A blown battery fuse has to show its broken neck, and this part is what one looks through. It also roofs the arc chamber.

All features are centred on one point:
- Below: a flat frame with an oblong chamber opening, 20 x 9 mm. The part rests on the frame and must overlap the opening by at least 1 mm all round.
- Above: a cover with an oblong window, 12 x 8 mm. Its underside will be recessed to suit the part, up to 1 mm deep, with sealant.
- Eyelet holes, 2.7 mm across, at (±10.8, ±7.3): stay at least 1 mm clear.

The copper neck runs 0.9 mm below, at about 135 °C in normal use and 290 °C on overload. When it melts, an arc strikes and pressure reaches about 10 bar for an instant. Quantity: 100,000 a year.

Clear plastics soften at these temperatures, and ordinary glass may crack under the sudden heat of an arc. Split natural mica is clear enough, insulates and doesn't burn.

The thickness follows from the pressure. Pushed outward over the 8 mm window, a 0.5 mm sheet is bent to about 0.49 x 1 MPa x (8 / 0.5)² = 125 MPa, against roughly 170 MPa for the material. At 0.4 mm it would be 196 MPa. Samples still have to be blown to confirm it.

An oblong of 23 x 12 mm overlaps the chamber by 1.5 mm all round. Its round ends pass the eyelet holes with about 1.7 mm to spare, so it needs no holes or notches, where mica would split. That plain outline is cut with a steel-rule die.

CAD program (build123d, mm):

```python
"""Pane."""

from build123d import *

CHAMBER_L = 20  # the opening in the frame below
CHAMBER_W = 9
PANE_LAP = 1.5  # on the frame, all round
PANE_L, PANE_W = CHAMBER_L + 2 * PANE_LAP, CHAMBER_W + 2 * PANE_LAP
PANE_T = 0.5  # bears a finger's push and about 10 bar

with BuildPart() as pane:
    with BuildSketch():
        SlotOverall(PANE_L, PANE_W)
    extrude(amount=PANE_T)

result = pane.part
```
